Inside a hollow spindle, a stack of disc springs pushes forward against a shoulder while an 18 mm drawbar slides through it. This part carries the springs' front end and guides the drawbar.

The shoulder is the datum, plus rearwards. Ahead of it the shaft's bore is 28 mm, behind it 37 mm. A flat shim, 36.6 mm outside and 18.3 mm bore, lies behind the part, with its front face at +4. The tool gripper's claws come back as far as −4.7. The springs press with up to 9.1 kN, and the drawbar moves 5.5 mm at each of 500,000 tool changes. There is grease, and the whole turns at 6,000 rpm. 600 a year.

Two jobs give two diameters. A flange, 36.6 mm across and 4 mm thick, rests on the shoulder. Between the 28 mm bore and its own 0.2 mm edge chamfer it has about 413 mm² there, so 9.1 kN makes 22 MPa.

In front, a 27.96 mm spigot fits the shaft's narrow bore and centres the part. It is 4 mm long and ends 0.7 mm behind the claws. The 18.04 mm bore passes through both and guides the drawbar over 7 mm between its end chamfers; the flange alone would give 3 mm.

A small groove at the foot of the spigot lets the flange sit flat and gives the grinding wheel somewhere to run out.

The drawbar rubs in it at every change, so it is 100Cr6, turned, hardened to 58 HRC and ground.

CAD program (build123d, mm):

```python
"""Spring seat. It also guides the front of the drawbar.

Z runs rearwards from the spindle's nose face; the shoulder that the flange rests on is at Z = 133.7.
"""

import math
from build123d import *

EDGE = 0.5
SLIP = 0.04  # play of spigots and sliding fits
FLANGE_D = 165
SHAFT_END_Z = 409
STACK_L = 237.5  # with no tool; 259.2 free
SHIM_L = 4  # chosen from 2 to 10 to set the pull, 0.3 kN a millimetre; stroke and knock-out stay as they are
BAR_D = 18
BAR_NUT_L = 14.8
SPRING_ROOM_D = 37
GUIDE_L = 15
SEAT_FLANGE = 4
SEAT_SPIGOT = 4
BAR_NUT_Z = SHAFT_END_Z - BAR_NUT_L
STACK_Z = BAR_NUT_Z - GUIDE_L - STACK_L
SHIM_Z = STACK_Z - SHIM_L
SPRING_SEAT_Z = SHIM_Z - SEAT_FLANGE
CLOSING_D = 28


def plain(d, start, end, edge=EDGE):
    return [(d, start, edge), (d, end, edge)]


def chamfered(points):
    """A closed contour with its chamfers cut."""
    result = []
    for k, (d, z, *edge) in enumerate(points):
        for d1, z1, *_ in (points[k - 1], points[(k + 1) % len(points)]) if edge else ():
            share = edge[0] / math.hypot((d1 - d) / 2, z1 - z)
            result.append((d + (d1 - d) * share, z + (z1 - z) * share))
        if not edge:
            result.append((d, z))
    return result


def half_section(outside, inside, grooves=(), recesses=()):
    """The sketch that a turned piece is revolved from; grooves open outward, recesses inward."""
    with BuildSketch(Plane.XZ) as sketch:
        Polygon(*[(d / 2, z) for d, z in chamfered(inside[::-1] + outside)], align=None)
        for rim, cuts in ((FLANGE_D, grooves), (0, recesses)):
            for d, start, end in cuts:
                with Locations(((d + rim) / 4, (start + end) / 2)):
                    Rectangle(abs(rim - d) / 2, end - start, mode=Mode.SUBTRACT)
    return sketch.sketch


CLAW_D = CLOSING_D - SLIP
WASHER_D = SPRING_ROOM_D - 0.4
SEAT_OUT = [(CLAW_D, SPRING_SEAT_Z - SEAT_SPIGOT, EDGE), (CLAW_D, SPRING_SEAT_Z), *plain(WASHER_D, SPRING_SEAT_Z, SHIM_Z, 0.2)]
SEAT_IN = plain(BAR_D + SLIP, SPRING_SEAT_Z - SEAT_SPIGOT, SHIM_Z)
SEAT_RELIEF = (CLAW_D - 1, SPRING_SEAT_Z - 1.1, SPRING_SEAT_Z)

with BuildPart() as seat:
    revolve(half_section(SEAT_OUT, SEAT_IN, [SEAT_RELIEF]), Axis.Z)

result = seat.part
```
